A 200 V servo motor has twelve stator teeth, and each needs an insulating former for 165 turns of 0.4 mm enamelled wire, wound on a plain spindle before the former is slid on to its tooth from outside; that makes 240,000 a year. Measured from the motor's axis and the core's rear end, the tooth is 5.5 mm wide and 62 mm long, free from its shoe at radius 18.6 mm to a yoke flat at 32.6 mm, neighbouring teeth stand 30 degrees apart, and the yoke is pushed over the formers endwise from the front. The wire ends must meet a 1.2 mm circuit board 6.2 mm behind the core on two 1 mm pins, 33.6 mm out and 3.2 mm either side of the tooth's middle, all later covered by resin to 9 mm, at winding temperatures near 120 °C. The board has a 1.4 mm hole for each pin and a 1.8 mm locating hole midway between them.

The insulation should have no joint, so the former is one closed tube with two cheeks, moulded in flame-retardant PBT-GF30 round its two pins.

Side walls are only 0.8 mm, because every tenth added is lost to copper. The ends are 1.2 mm with rounded corners for the wire. The hole tapers by 0.5 degrees and its wide end goes on to the tooth first. At the outer end it is 5.54 mm wide and fits closely.

The inner cheek is 9.9 mm wide and the outer one 16.9 mm, so each nearly fills the 30 degree sector at its radius. The outer one stands 6.2 mm over the core. A terminal block behind it stops on the yoke's end and holds the pins. Two 1 mm slots let the wire out to them.

A 1.6 mm peg stands 2.4 mm above the board's seat, 0.6 mm higher than the pins. It finds the board first, so the pins aren't bent, and it still lies under the resin.

The part in CadQuery (millimetres):

```python
"""Bobbin. One unbroken tube round the tooth on +x, with two cheeks; the middle of the stack is z = 0. Its terminal block stops on the yoke's rear end."""

import math
import cadquery as cq

LEAD_IN = 0.4
TEETH = 12
STACK_L = 62
TOOTH_W = 5.5
TOOTH_PLAY = 0.04  # across the narrow end of the bobbin's hole
SHOE_BACK = 18.6
SLOT_FLOOR = 32.6
BOBBIN_WALL = 0.8
BOBBIN_PLAY = 0.05  # to the yoke and to the middle of the slot
BOBBIN_END_PLAY = 0.1
BOBBIN_DRAFT = 0.5
BOBBIN_CAP = 1.2
INNER_CHEEK_H = 3.6  # over the stack's end
OUTER_CHEEK_H = 6.2
TERMINAL_BLOCK = (35, 10, 4.2)  # reach, width, height over the stack's end
TERMINAL_AT = (33.6, 3.2)
TERMINAL_PIN = (1, 6.6, 2.8)  # diameter, length, depth in the bobbin
WIRE_SLOT = 1
PEG = (1.6, 2.4)  # diameter and height: it finds the board before the pins do


def lean(height, angle):
    """How far a drafted wall leans over that height."""
    return height * math.tan(math.radians(angle))


def cheeks():
    """The bobbin's inner and outer cheek: first and last x in its middle plane, width, and height over the stack."""
    def sizes(x):
        width = 2 * (lean(x, 180 / TEETH) - BOBBIN_PLAY)
        return BOBBIN_WALL + lean(width, BOBBIN_DRAFT), width

    end = SLOT_FLOOR - BOBBIN_PLAY
    (inner_t, inner_w), (outer_t, outer_w) = sizes(SHOE_BACK), sizes(end - BOBBIN_WALL)
    return [(SHOE_BACK, SHOE_BACK + inner_t, inner_w, INNER_CHEEK_H), (end - outer_t, end, outer_w, OUTER_CHEEK_H)]


def bobbin_mouth():
    """Width and length of the bobbin's hole at its wide end, by which it goes on the tooth."""
    taper = 2 * lean(SLOT_FLOOR - SHOE_BACK, BOBBIN_DRAFT)
    return TOOTH_W + TOOTH_PLAY + taper, STACK_L + 2 * BOBBIN_END_PLAY + taper


def bobbin_hole():
    return (
        cq.Workplane("YZ", origin=(SHOE_BACK, 0, 0))
        .rect(*bobbin_mouth())
        .extrude(SLOT_FLOOR - SHOE_BACK, taper=BOBBIN_DRAFT)
    )


def bobbin_tube():
    """What the wire is wound on, as a solid."""
    width, length = bobbin_mouth()
    start = BOBBIN_WALL / 2  # inside the inner cheek
    inset = lean(start, BOBBIN_DRAFT)
    profile = (
        cq.Sketch()
        .rect(width + 2 * (BOBBIN_WALL - inset), length + 2 * (BOBBIN_CAP - inset))
        .vertices()
        .fillet(BOBBIN_CAP - inset)
    )
    return (
        cq.Workplane("YZ", origin=(SHOE_BACK + start, 0, 0))
        .placeSketch(profile)
        .extrude(SLOT_FLOOR - SHOE_BACK - BOBBIN_WALL / 2 - start, taper=BOBBIN_DRAFT)
    )


def terminal_places():
    """The foot of each of a bobbin's two pins."""
    return [(TERMINAL_AT[0], side * TERMINAL_AT[1], STACK_L / 2 + TERMINAL_BLOCK[2] - TERMINAL_PIN[2]) for side in (-1, 1)]


def make_terminal_pin():
    d, length, _ = TERMINAL_PIN
    return cq.Workplane().circle(d / 2).extrude(length).edges("%CIRCLE").chamfer(0.3 * d)


(reach, width, height), end, outer = TERMINAL_BLOCK, STACK_L / 2, cheeks()[1]
pin, back = make_terminal_pin(), outer[1] - BOBBIN_WALL / 2

bobbin = bobbin_tube()
for first, last, across, high in cheeks():
    thick, tall, draft = last - first, STACK_L + 2 * high, lean(across, BOBBIN_DRAFT)
    for side in (1, -1):
        bobbin = bobbin.union(
            cq.Workplane("XZ", origin=((first + last) / 2, 0, 0))
            .rect(thick, tall)
            .workplane(offset=side * across / 2)
            .rect(thick - draft, tall - draft)
            .loft()
        )
bobbin = bobbin.cut(bobbin_hole())
bobbin = bobbin.union(
    cq.Workplane("XZ")
    .moveTo(back, end + BOBBIN_END_PLAY)
    .rect(reach - back, height - BOBBIN_END_PLAY, centered=False)
    .extrude(width / 2, both=True, taper=BOBBIN_DRAFT)
)

# the board's seat and its peg
seat = cq.Workplane("XY", origin=(TERMINAL_AT[0], 0, end + OUTER_CHEEK_H))
bobbin = bobbin.union(
    seat.rect(2 * (TERMINAL_AT[0] - back), PEG[0] + 0.6).extrude(-(OUTER_CHEEK_H - height + 0.5))
)
bobbin = bobbin.union(
    cq.Workplane("XY", origin=(TERMINAL_AT[0], 0, end + OUTER_CHEEK_H)).circle(PEG[0] / 2).extrude(PEG[1])
)
bobbin = bobbin.faces(">Z").edges().chamfer(LEAD_IN)
bobbin = bobbin.faces("<Z").edges(">X").edges("<Y").chamfer(0.3)  # leads the yoke on

bobbin = bobbin.cut(
    cq.Workplane("XY", origin=(0, 0, end + height + 0.2))
    .pushPoints([(back, y) for _, y, _ in terminal_places()])
    .box(2 * BOBBIN_WALL, WIRE_SLOT, OUTER_CHEEK_H, centered=(True, True, False))
)
for place in terminal_places():  # it is moulded round its pins
    bobbin = bobbin.cut(pin.translate(place))

result = bobbin
```
